This shaft carries a crank behind and an apple fork in front. It turns and slides in two 9.5 mm bores. Measure from the front face of the front bearing: the rear bearing ends 63.5 mm behind it. Just ahead of it a sprung steel pawl, 1.5 mm thick, presses on the shaft from the side and must feed it 6.5 mm forward per clockwise turn. Lifted, the pawl draws back 2.4 mm and the shaft must slide freely.

Crank and fork hub are each tapped M6, 8.5 mm deep. The hub is 8.5 mm long. Its front must come 3.9 mm out of a ring that ends 160.4 mm ahead, and there the feed must cease by itself. The crank must not reach the rear bearing. The hand puts up to 25 N on the grip, 40 mm behind the crank's front face and at 67 mm radius. Expect juice and rinsing. We need 100,000 a year.

The length follows from the forward end of the stroke: 155.8 mm from bearing to hub shoulder, 63.5 mm across the bearings and 8.0 mm clear of the crank make 227.3 mm between shoulders. I turn it from C45 and plate it with nickel and chrome against juice. At 9.35 mm it has 0.15 mm of play.

A right-hand helix of 6.5 mm lead, 2.5 mm wide and cut to a 7 mm root, takes the pawl. It is 1.2 mm deep, so the lifted pawl clears it. At its rear end a ring groove, 5 mm wide, lets the pawl run idle. Its front wall is 154.3 mm behind the hub shoulder, so with the 1.5 mm pawl pressed back on the bearing the feed ceases at 155.8 mm, and the hub's front is 3.9 mm out of the ring. With the wall only 150.5 mm behind the shoulder, the feed would cease at 152.0 mm, 3.8 mm short, and the hub's front would be only 0.1 mm out. The crank is 8.0 mm clear where the feed ceases, and still 4.2 mm if a hand pushes the shaft on by the 3.8 mm that ring groove and pawl allow.

Both ends are M6 stubs behind square shoulders, and right-hand threads tighten under cranking. The weakest section is their 4.6 mm relief. If it carried everything alone, 1.7 N m gives 89 MPa of shear and 25 N at 40 mm gives 105 MPa of bending. Together that is about 187 MPa, well within C45.

CAD program (CadQuery, mm):

```python
"""Shaft, along Z with the fork end towards +Z. It is drawn in mid-stroke, with the front bearing's front face at z = -28.5."""

from math import radians, tan
import cadquery as cq

DRAFT = 1.5
PLAY = 0.15
SLOPE = tan(radians(DRAFT))
BORE_D = 9.5
POST_X = -31
SHAFT_D, LEAD, GROOVE_W, GROOVE_D = BORE_D - PLAY, 6.5, 2.5, 7
CRANK_X, HUB_X, RUNOUT_X, RUNOUT_W, RUNOUT_D = -172.8, 54.5, -104.8, 5, 6.8
STUB_D, STUB_L, RELIEF_D, RELIEF_W = 6, 8.5, 4.6, 2  # M6 ends: crank and fork are screwed to their shoulders with thread-locker
LEVER_Y = -14
LEVER_T = 1.5
DISH_H = 3
EAR_X = POST_X + LEVER_Y * SLOPE
LEVER_X = EAR_X + PLAY + DISH_H
PAWL_X = LEVER_X + LEVER_T / 2

r, stub, neck, start = SHAFT_D / 2, STUB_D / 2, RELIEF_D / 2, RUNOUT_X + RUNOUT_W / 2
end = [(0, STUB_L), (stub - 0.7, STUB_L), (stub, STUB_L - 0.7), (stub, RELIEF_W), (neck, RELIEF_W), (neck, 0), (r - 0.3, 0), (r, -0.3)]
runout = [(r, RUNOUT_X), (RUNOUT_D / 2, RUNOUT_X), (RUNOUT_D / 2, RUNOUT_X + RUNOUT_W), (r, RUNOUT_X + RUNOUT_W)]

path = cq.Wire.makeHelix(LEAD, LEAD, GROOVE_D / 2)
turn = (
    cq.Workplane("XZ")
    .center(GROOVE_D / 2 + 1, 0)
    .rect(2, GROOVE_W)
    .sweep(path, isFrenet=True, transition="transformed")
    .rotate((0, 0, 0), (0, 0, 1), 180 + 360 * (start - PAWL_X) / LEAD)
)

shaft = (
    cq.Workplane("XZ")
    .polyline([(a, CRANK_X - b) for a, b in end] + runout + [(a, HUB_X + b) for a, b in end[::-1]])
    .close()
    .revolve(360, (0, 0, 0), (0, 1, 0))
)
for k in range(int((HUB_X + GROOVE_W - start) / LEAD) + 1):
    shaft = shaft.cut(turn.translate((0, 0, start + k * LEAD)), tol=1e-3)

result = shaft
```
